We need the visible foot of a tabletop robot, 20,000 a year, for dry rooms. Datum: torso axis at the table; x right, y back.

- A base plate, 116.2 mm square with R35.6 corners, lies at z = 1 to 4. It has countersunk M3 holes at (±40, ±40). Two 18 mm tongues leave it forward at x = ±30.
- A circuit board, 1 mm thick with its underside at z = 5, has screw holes at (12, 50) and (50, 12). Plugs of 12 x 6.2 mm enter it centrally from the right and the rear, at z = 7.6.
- A column, 57 mm round at its foot and 54.5 mm at its top, ends at z = 40.
- The torso's 39.6 mm round spigot comes down to z = 54.8; its body starts at z = 56.8, 44 mm across.
- Moving pods sink to z = 37.5 outside x = ±43. A tray stands 61.5 mm in front.

A hand holding the foot pushes with 20 N.

The pods and the column settle the form: wide at the table, narrow above. A pyramid does both. It is 121 mm square at the bottom and 71.6 mm at z = 37.5, which leaves 7 mm to each pod, and its inside passes the column's top by over 3 mm.

I mould it in ABS with 2 mm walls; on the slope that is nearly 3 mm measured level. The lowest 10.5 mm stand almost upright, so that both plug notches, 13.2 mm wide and ending at z = 10.9, lie in a plain wall. These and the two 20 mm notches for the tongues are open at the bottom, so the core forms them without slides.

Four 7.6 mm bosses reach down to the base plate and take heat-set M3 inserts. Two 4.6 mm bosses hold the board by thread-forming screws. The neck is 44.2 mm across, in line with the torso, and leaves the spigot about 0.4 mm all round.

CAD program (CadQuery, mm):

```python
"""Foot shell."""

import math
import cadquery as cq

DRAFT = 1.5
PIN_DRAFT = 0.5
PLAY = 0.2  # between mouldings
PILOT = 1.7
BOSS = 4.6
PAD = 1.0  # rubber feet
FOOT_ROWS = [(PAD, 60.5, 38), (11.5, 60.2, 37.7), (12.7, 59.6, 37.3), (50.5, 23.3, 22.7), (52.5, 22.3, 21.8), (56.6, 22.1, 21.6)]  # z, half width, corner
FOOT_ROOM = [(0, 58.52, 36.02), (11.2, 58.2, 35.7), (49.3, 21.6, 21.1), (52.2, 20.3, 19.8), (58, 20.1, 19.6)]
BASE = 116.2
BASE_THICK = 3
BASE_SCREW = 40
BASE_TOP = PAD + BASE_THICK
DOCK_X = 30
DOCK_WIDTH = 18
INLET_Z, INLET_SCREWS = 5, ((12, 50), (50, 12))
USB_SHELL, USB_PLUG = (8.94, 7.3, 3.26), (12, 6.2)  # USB Type-C receptacle, and a plug's overmould
SMALL_PCB = 1.0


def run(height, angle=DRAFT):
    """How far a face with that draft leans over that height."""
    return abs(height) * math.tan(math.radians(angle))


def both(x, y):
    return [(-x, y), (x, y)]


def four(x, y):
    return both(x, -y) + both(x, y)


def posts(d, z0, z1, points, draft):
    """Round bosses or holes along Z: d across at z0, narrowing by the draft toward z1."""
    top = d / 2 - run(z1 - z0, draft)
    return [cq.Solid.makeCone(d / 2, top, z1 - z0, cq.Vector(x, y, z0)) for x, y in points]


def tool(solids):
    return cq.Workplane(obj=cq.Compound.makeCompound(solids))


def foot_skin(rows):
    sections = [
        cq.Sketch().rect(2 * half, 2 * half).vertices().fillet(corner).reset().moved(cq.Location((0, 0, z)))
        for z, half, corner in rows
    ]
    return cq.Workplane("XY").placeSketch(*sections).loft(ruled=True)


def foot_ports(body):
    """Notches for the supply plug at the rear, the tray's plug on the right, and the base plate's tongues in front."""
    top = INLET_Z + SMALL_PCB + USB_SHELL[2] / 2 + USB_PLUG[1] / 2 + PLAY
    width = USB_PLUG[0] + 1.2
    right = cq.Workplane("XY").center(62, 0).rect(10, width).extrude(top, taper=DRAFT)
    rear = cq.Workplane("XY").center(0, 62).rect(width, 10).extrude(top, taper=DRAFT)
    body = body.cut(right).cut(rear)
    for x, y in both(DOCK_X, -BASE / 2):
        tongue = cq.Workplane("XY").center(x, y).rect(DOCK_WIDTH + 2, 12).extrude(BASE_TOP + PLAY, taper=DRAFT)
        body = body.cut(tongue)
    return body


base_screws = four(BASE_SCREW, BASE_SCREW)

bosses = tool(
    posts(7.6, BASE_TOP, 30, base_screws, -1)
    + posts(BOSS, INLET_Z + SMALL_PCB, 30, INLET_SCREWS, -PIN_DRAFT)
).intersect(foot_skin([(z - 1.2, half - 0.3, corner - 0.3) for z, half, corner in FOOT_ROWS]))

inserts = (
    cq.Workplane("XY", origin=(0, 0, BASE_TOP))
    .pushPoints(base_screws)
    .circle(4 / 2)
    .extrude(5)
)  # for heat-set inserts

foot = (
    foot_skin(FOOT_ROWS)
    .cut(foot_skin(FOOT_ROOM))
    .union(bosses)
    .cut(inserts)
    .cut(tool(posts(3.8, BASE_TOP + 5, 18, base_screws, 1)))
    .cut(tool(posts(PILOT, INLET_Z + SMALL_PCB, 17, INLET_SCREWS, PIN_DRAFT)))
)

result = foot_ports(foot)
```
